Inside an outdoor capacitor cabinet, a plate with the switchgear stands clear of the rear wall, because power cables run behind it. This part holds the plate's right edge to the side wall.

Count x to the right, y back and z up, in mm from the middle of the cabinet's lower front edge.

- Side wall: inner face at x = 348.5. Three M6 × 12 weld studs stand on it at y = 328, z = 227, 382 and 537. Each has a foot 7.5 across and 1 high.
- Plate: rear face at y = 350, right edge at x = 312. Its M6 bolts come from the front at x = 303, z = 437 and 655.

Plate and switchgear weigh at most 13 kg, half of it carried here; road transport adds 1 g sideways. Once the plate is in, nobody can reach behind it.

Wiring on the side wall ends at y = 305, the rear wall is at y = 398, and floor and ceiling are at z = 2 and 698. We build 200 cabinets a year.

The plate's edge ends 36.5 mm short of the side wall, so the part is an angle. One leg, 37 mm deep, lies on the wall; the other, 55.5 mm wide, reaches behind the plate and laps it by 19 mm.

Half the weight is 13 × 9.8 / 2 = 64 N. The bolts are 45.5 mm from the wall, so that makes 2.9 N·m, which the wide leg takes on edge. Sheet of 2 mm is ample, and it also holds pressed-in nuts.

Those nuts are the reason for the two 8.7 mm holes. Nobody can hold a loose nut behind the plate, but with M6 nuts pressed in, one hand bolts it from the front.

The wall leg has three 8 mm holes. They pass the studs' 7.5 mm feet, so the leg lies flat on the wall; a usual 6.6 mm hole would rest on them.

The angle runs from z = 89 to 675 and has a row of seven 16 × 7 mm slots. It is laser-cut from galvanised sheet, deburred and bent once.

The model, in CadQuery:

```python
"""Right upright."""

import cadquery as cq

SKIN = 1.5
PLATE = 2
STUD_HOLE = 8  # passes the flange of an M6 weld stud
CLINCH_HOLE = {4: 5.4, 5: 6.4, 6: 8.7}
BODY_W = 700
WALL_X = BODY_W / 2 - SKIN
UPRIGHT_Y, UPRIGHT_X, UPRIGHT_LEG = 350, 293, 35
UPRIGHT_Z = (89, 675)
UPRIGHT_STUD_Y, UPRIGHT_STUD_Z = 328, (227, 382, 537)
UPRIGHT_SLOT_X, UPRIGHT_SLOT_PITCH = 331, 77.5
PLATE_BOLTS = [(x, z) for x in (-303, 303) for z in (437, 655)]

low, high = UPRIGHT_Z
middle = (low + high) / 2

upright = (
    cq.Workplane("XY", origin=(0, 0, low))
    .polyline([
        (WALL_X, UPRIGHT_Y - UPRIGHT_LEG),
        (WALL_X, UPRIGHT_Y + PLATE),
        (UPRIGHT_X, UPRIGHT_Y + PLATE),
        (UPRIGHT_X, UPRIGHT_Y),
        (WALL_X - PLATE, UPRIGHT_Y),
        (WALL_X - PLATE, UPRIGHT_Y - UPRIGHT_LEG),
    ])
    .close()
    .extrude(high - low)
    .edges("|Z and >X and >Y")
    .fillet(2 * PLATE)
    .edges(cq.selectors.NearestToPointSelector((WALL_X - PLATE, UPRIGHT_Y, middle)))
    .fillet(PLATE)
)

face = cq.Workplane("XZ", origin=(0, UPRIGHT_Y, 0))
bolt_holes = (
    face.pushPoints([at for at in PLATE_BOLTS if at[0] > 0])
    .circle(CLINCH_HOLE[6] / 2)
    .extrude(-PLATE)
)
slots = (
    cq.Workplane("XZ", origin=(UPRIGHT_SLOT_X, UPRIGHT_Y, middle))
    .rarray(1, UPRIGHT_SLOT_PITCH, 1, 7)
    .slot2D(16, 7)
    .extrude(-PLATE)
)
stud_holes = (
    cq.Workplane("YZ", origin=(WALL_X, 0, 0))
    .pushPoints([(UPRIGHT_STUD_Y, z) for z in UPRIGHT_STUD_Z])
    .circle(STUD_HOLE / 2)
    .extrude(-PLATE)
)

result = upright.cut(bolt_holes).cut(slots).cut(stud_holes)
```
